Water instruments travel under the hulls of a survey catamaran. Each needs a holder that lets a diver or a wader change it.

- Instrument: a plain cylinder, 70 mm across, 480 mm long, up to 7.5 kg. It lies fore and aft and leaves toward the stern.
- Its axis is 64 mm below the hull's bottom, measured on the centreline, and its middle lies under the middle of the fixing.
- Fixing to the hull: four M6 screws, 64 mm across by 160 along, in 10 mm stainless sleeves with 18 mm flanges that seat on a level plane 8 mm below the hull.
- The hull's bottom rises about 14 mm at 56 mm to either side; the joint is bedded in sealant.
- Sensors at the front end and the cable at the rear stay free.
- Permanently in salt water.
- Quantity: 24 a year.

The instrument must stay put yet slide out lengthwise, so I hold it in two split rings and leave both ends bare. The rings stand 90 mm apart and are 24 mm wide, with a 70 mm bore and 6 mm of wall.

Each ring is slit at the bottom by 3 mm, between two lugs. One M5 bolt, 49 mm below the axis, closes it. Slackening two bolts frees the instrument while the holder stays on the hull.

A neck 44 mm wide joins each ring to the flange. The whole 74 N on one neck of 44 x 24 mm is under 0.1 MPa, so it is sized for knocks. The flange is 84 x 190 mm, with 10.4 mm holes for the sleeves and an upper face trimmed to the hull's curve.

Printing in PA12 makes rings, necks and the curved face in one piece with no tool, and nothing in it corrodes.

The model, in build123d:

```python
"""Cradle. x across, y aft, z up from the middle of the fixing, on the level plane 8 mm below the hull's bottom: the instrument's axis is at z = -56."""

import math
from bisect import bisect
from collections import namedtuple
from functools import cache
from build123d import *

LEFT = (-1, 0, 0)
SIDES = (-1, 1)
PITCH = {3: 0.5, 4: 0.7, 5: 0.8, 6: 1, 8: 1.25, 10: 1.5, 12: 1.5, 16: 1.5}  # M12 and M16 are gland threads
CLEAR = {3: 3.4, 4: 4.5, 5: 5.5, 6: 6.6, 8: 9, 10: 11, 16: 16.5}
Drill = namedtuple("Drill", "at along d depth thread reamed")  # thread: the tapped depth, with d its major diameter


def holes(points, along, d, depth, thread=0, reamed=False):
    return [Drill(tuple(p), tuple(along), d, depth, thread, reamed) for p in points]


def corners(x, y, z=0, about=0):
    return [(i * x / 2, about + j * y / 2, z) for i in SIDES for j in SIDES]


SKIN = 3.1
BED = 0.15
LINES = [(-2057, 470, 741, 13), (-1880, 433, 762, 45), (-1640, 398, 784, 81), (-1235, 363, 818, 125), (-700, 346, 872, 170), (-265, 343, 893, 185),
         (400, 343, 896, 187), (1000, 351, 870, 170), (1400, 375, 830, 142), (1750, 411, 782, 109), (1937, 440, 742, 88)]
SECTION = [(0.3, 0.992), (0.55, 0.968), (0.76, 0.9), (0.92, 0.77), (1, 0.58), (0.96, 0.4), (0.82, 0.23), (0.58, 0.095), (0.3, 0.025)]  # shares of half breadth and depth
STEM, STERN = (16, 30), (45, 45)  # depth of the rounding in plan, radius of the corners in profile
END_STATIONS, MID_STATIONS, GIRTH_POINTS = (*((0.5 + 0.28 * k) ** 2 for k in range(24)), 58, 70, 85, 104, 126, 155, 190, 240), 36, 24
UNDER_SCREWS = corners(64, 160)
UNDER_W = 84
UNDER_L = 190
PADS = {"Keel": (-100, 332, 362), "Cradle": (340, 332, 362), "Strut": (1440, 360, 410)}  # in the hull's own frame: station, height of the flange's underside; the third value isn't used here
UNDER_SLEEVE_D = 10
SLEEVE_PLAY = 0.4
SONDE_D = 70
SONDE_Z = 276
CRADLE_RINGS = (-45, 45)


def broken(profile):
    """The points of a turned profile, with its chamfers."""
    points = []
    for k, corner in enumerate(profile):
        here = Vector(corner[:2])
        if len(corner) == 2:
            points.append(tuple(corner))
            continue
        for other in (profile[k - 1], profile[(k + 1) % len(profile)]):
            points.append(tuple(here + (Vector(other[:2]) - here).normalized() * corner[2])[:2])
    return points


def half_section(profile):
    """The sketch that is revolved about Z."""
    return Plane.XZ * Face(Wire.make_polygon(broken(profile)))


def drill(features, clean=True):
    """Cuts drilled, reamed and tapped holes from the part that is being built."""
    cutters = []
    for h in features:
        core = (h.d - PITCH[h.d] if h.thread else h.d) / 2
        point = 0 if h.d > 25 else core / math.tan(math.radians(59))
        steps = [(h.d / 2, 0), (h.d / 2, h.thread), (core, h.thread)] if h.thread else [(core, 0)]
        cutters.append(Plane(h.at, z_dir=h.along) * Solid.revolve(half_section([(0, 0), *steps, (core, h.depth), (0, h.depth + point)]), 360, Axis.Z))
    if cutters:
        add(cutters, mode=Mode.SUBTRACT, clean=clean)


def pierce(points, d):
    """Cuts round holes from the sketch that is being drawn."""
    if points:
        with Locations(*[p[:2] for p in points]):
            Circle(d / 2, mode=Mode.SUBTRACT)


@cache
def line_slopes():
    rates = [[(v - u) / (b[0] - a[0]) for u, v in zip(a[1:], b[1:])] for a, b in zip(LINES, LINES[1:])]
    return [rates[0], *([2 * p * q / (p + q) if p * q > 0 else 0 for p, q in zip(a, b)] for a, b in zip(rates, rates[1:])), rates[-1]]


def faired(y):
    """Keel, deck and half breadth at a station, on curves through the lines that never overshoot them."""
    k = min(max(bisect([r[0] for r in LINES], y) - 1, 0), len(LINES) - 2)
    h = LINES[k + 1][0] - LINES[k][0]
    t = (y - LINES[k][0]) / h
    return [(1 + 2 * t) * (1 - t) ** 2 * a + t * (1 - t) ** 2 * h * p + t * t * (3 - 2 * t) * b + t * t * (t - 1) * h * q for a, b, p, q in zip(LINES[k][1:], LINES[k + 1][1:], *line_slopes()[k:k + 2])]


@cache
def unit_section():
    points = [(0, 1), *SECTION, (0, 0), *[(-u, v) for u, v in reversed(SECTION)]]
    return Edge.make_spline(points * 3, parameters=[k / len(points) - 1 for k in range(3 * len(points))]).geom_adaptor()


def skin_point(y, girth):
    """A point of the skin's inside. girth: 0 at the crown, 0.25 on the right side, 0.5 at the keel."""
    (keel, deck, half), p = faired(y), unit_section().Value(girth % 1)
    for end, (depth, corner) in ((LINES[0][0], STEM), (LINES[-1][0], STERN)):
        full = lambda reach: math.sqrt(1 - max(1 - abs(y - end) / reach, 0) ** 2)
        keel, deck, half = keel + corner * (1 - full(corner)), deck - corner * (1 - full(corner)), half * full(depth)
    return Vector(half * p.X(), y, keel + (deck - keel) * p.Y())


def skin_normal(y, girth):
    return (skin_point(y, girth + 1e-4) - skin_point(y, girth - 1e-4)).cross(skin_point(y + 1e-2, girth) - skin_point(y - 1e-2, girth)).normalized()


def on_hull(y, girth, out):
    return skin_point(y, girth) + skin_normal(y, girth) * out


@cache
def hull_faces(out):
    """The right side of the hull and its two narrow end faces, so far outside the skin's inside; and their rim in the centre plane."""
    bow, stern = LINES[0][0], LINES[-1][0]
    first, last = bow + END_STATIONS[-1], stern - END_STATIONS[-1]
    stations = [*(bow + d for d in END_STATIONS), *(first + (last - first) * k / MID_STATIONS for k in range(1, MID_STATIONS)), *(stern - d for d in reversed(END_STATIONS))]
    net = [[on_hull(y, k / GIRTH_POINTS / 2, out) for k in range(GIRTH_POINTS + 1)] for y in stations]
    for k, way in ((0, -1), (-1, 1)):
        net[k] = [Vector(p.X, stations[k] + way * out, p.Z) for p in net[k]]
    side = Face.make_surface_from_array_of_points(net, tol=0.1, min_deg=3)
    edges = side.edges().sort_by(SortBy.LENGTH)
    stems = [Edge.make_line(e @ 0, e @ 1) for e in edges[:2]]
    return [side, *(Face(Wire(pair)) for pair in zip(edges, stems))], Wire([*edges[2:], *stems])


@cache
def hull_body(out):
    faces, _ = hull_faces(out)
    return Solid(Shell([*faces, *(f.mirror(Plane.YZ) for f in faces)]))


def bed_on_hull(place):
    """Trims the part that is being built, which stands at that place on the hull, to the skin's outside."""
    add(place.inverse() * hull_body(SKIN + BED), mode=Mode.SUBTRACT, clean=False)


def under_flange(length):
    with BuildSketch() as s:
        RectangleRounded(UNDER_W, length, 18)
        pierce(UNDER_SCREWS, UNDER_SLEEVE_D + SLEEVE_PLAY)
    return s.sketch


CRADLE_BOLTS = [(9, y, SONDE_Z - PADS["Cradle"][1] - SONDE_D / 2 - 14) for y in CRADLE_RINGS]


@cache
def make_cradle():
    y, z, _ = PADS["Cradle"]
    with BuildPart() as p:
        extrude(under_flange(UNDER_L), 30)
        for at in CRADLE_RINGS:
            with BuildSketch(Plane.XZ.offset(-at)):
                with Locations((0, SONDE_Z - z)):
                    Circle(SONDE_D / 2 + 6)
                    Rectangle(44, z - SONDE_Z, align=(Align.CENTER, Align.MIN))
                    Rectangle(2 * CRADLE_BOLTS[0][0], SONDE_D / 2 + 21, align=(Align.CENTER, Align.MAX))
                    Circle(SONDE_D / 2, mode=Mode.SUBTRACT)
                    Rectangle(3, SONDE_D, align=(Align.CENTER, Align.MAX), mode=Mode.SUBTRACT)
            extrude(amount=12, both=True)
        drill(holes(CRADLE_BOLTS, LEFT, CLEAR[5], 20))
        bed_on_hull(Pos(0, y, z))
    return p.part


result = make_cradle()
```
